Our glass lifter carries its ballast on two crossbars through the rear neck, and I need you to design the bar. Measure from the machine's centre plane. The neck's two side plates have their outer faces at ±53 mm; the bar passes through both, and their holes will be cut to suit it.

Outside them, on each side, hang seven steel plates. Each is nominally 20 mm thick, rolled and painted, with a 35 mm eye. A side weighs 131 kg, and nearly all of it rests on one of the two bars. A loose ring pin, 10 mm with a 12 mm head, drops in from above to keep each stack on. Users take the plates off by hand, outdoors too. We need 200 bars a year.

The bar is a short cantilever on each side. If the stack slides out by 10 mm, its weight acts 80 mm from the neck plate: 131 kg x 9.81 x 0.08 m = 103 N m. A 32 x 4 mm tube has a section modulus of 2.2 cm³, so it sees 47 MPa. Mild steel S235 is ample, and a solid bar would gain nothing.

The 32 mm outside leaves 3 mm in the eyes, so a painted plate slides on easily.

Seven plates end at 193 mm. I add 10 mm for rolling tolerance and paint, then half the pin's head, which puts the pin holes at 209 mm. They are drilled 10.5 mm, straight down through both walls. At 10.2 mm they would be too tight: powder of up to 0.1 mm on the wall would take all of the 0.2 mm play, and the loose pin would stick. The 10.5 mm hole leaves 0.3 mm after coating and still stops the 12 mm head. The tube runs 14 mm past them, for a length of 446 mm.

It is sawn to length and drilled in a jig, and its ends and holes are deburred, since hands work beside them; the model still has their edges sharp. It is then powder coated with the neck after welding.

CAD program (build123d, mm):

```python
"""Peg."""

from collections import namedtuple
from build123d import *

Stock = namedtuple("Stock", "axis w h wall r start end")
Drilled = namedtuple("Drilled", "at way d depth kind blind", defaults=["plain", False])
Z = Vector(0, 0, 1)
PITCH = {2.5: 0.45, 5: 0.8, 6: 1, 8: 1.25, 10: 1.5, 12: 1.75, 16: 2}
CLEAR = {5: 5.5, 6: 6.6, 8: 9, 10: 11, 12: 13, 16: 16.5}
PLATE_T = 8  # the chassis plates
NECK_IN = 45
WEIGHT_T = 20
WEIGHTS_A_SIDE = 7
STACK_IN, STACK_PLAY = NECK_IN + PLATE_T, 10  # the play takes the rolling tolerance and the coat of all plates
PEG_D = 32
RING_PIN_D = 10
RING_PIN_HEAD_D = 12
PEG_PIN_Y = STACK_IN + WEIGHTS_A_SIDE * WEIGHT_T + STACK_PLAY + RING_PIN_HEAD_D / 2
PEG_HALF = PEG_PIN_Y + 14
PEG = Stock("Y", PEG_D, None, 4, 0, -PEG_HALF, PEG_HALF)
PEG_HOLES = [Drilled((0, s * PEG_PIN_Y, PEG_D / 2), -Z, RING_PIN_D + 0.5, PEG_D) for s in (-1, 1)]  # the coat takes up to 0.2 of the play


def section(stock):
    """The cross-section of sawn stock, where it starts."""
    plane = {"X": Plane.YZ, "Y": Plane.ZX, "Z": Plane.XY}[stock.axis].offset(stock.start)
    with BuildSketch(plane) as cut:
        for less, mode in [(0, Mode.ADD)] + [(stock.wall, Mode.SUBTRACT)] * bool(stock.wall):
            if stock.h is None:
                Circle(stock.w / 2 - less, mode=mode)
            elif stock.r:
                RectangleRounded(stock.w - 2 * less, stock.h - 2 * less, stock.r - less, mode=mode)
            else:
                Rectangle(stock.w, stock.h)
    return cut.sketch


def drill_depth(hole):
    """How deep the drill's full diameter goes: two pitches under a blind thread."""
    return hole.depth + 2 * PITCH[hole.d] if hole.kind == "tapped" and hole.blind else hole.depth


def drill(holes):
    """Cuts drilled, tapped, reamed and countersunk holes in the piece that is being built."""
    up = (Align.CENTER, Align.CENTER, Align.MIN)
    for hole in holes:
        d = CLEAR[hole.d] if hole.kind == "sunk" else hole.d
        core = d - PITCH[d] if hole.kind == "tapped" and hole.blind else d
        with Locations(Plane(hole.at, z_dir=hole.way)):
            Cylinder(d / 2, hole.depth, align=up, mode=Mode.SUBTRACT)
            if hole.kind == "sunk":
                Cone(1.12 * hole.d, 0, 1.12 * hole.d, align=up, mode=Mode.SUBTRACT)
            if hole.blind and hole.kind != "flat":
                Cylinder(core / 2, drill_depth(hole), align=up, mode=Mode.SUBTRACT)
                with Locations((0, 0, drill_depth(hole))):
                    Cone(core / 2, 0, 0.3 * core, align=up, mode=Mode.SUBTRACT)


stock = PEG
holes = PEG_HOLES

with BuildPart() as piece:
    extrude(section(stock), stock.end - stock.start)
    drill(holes)

result = piece.part
```
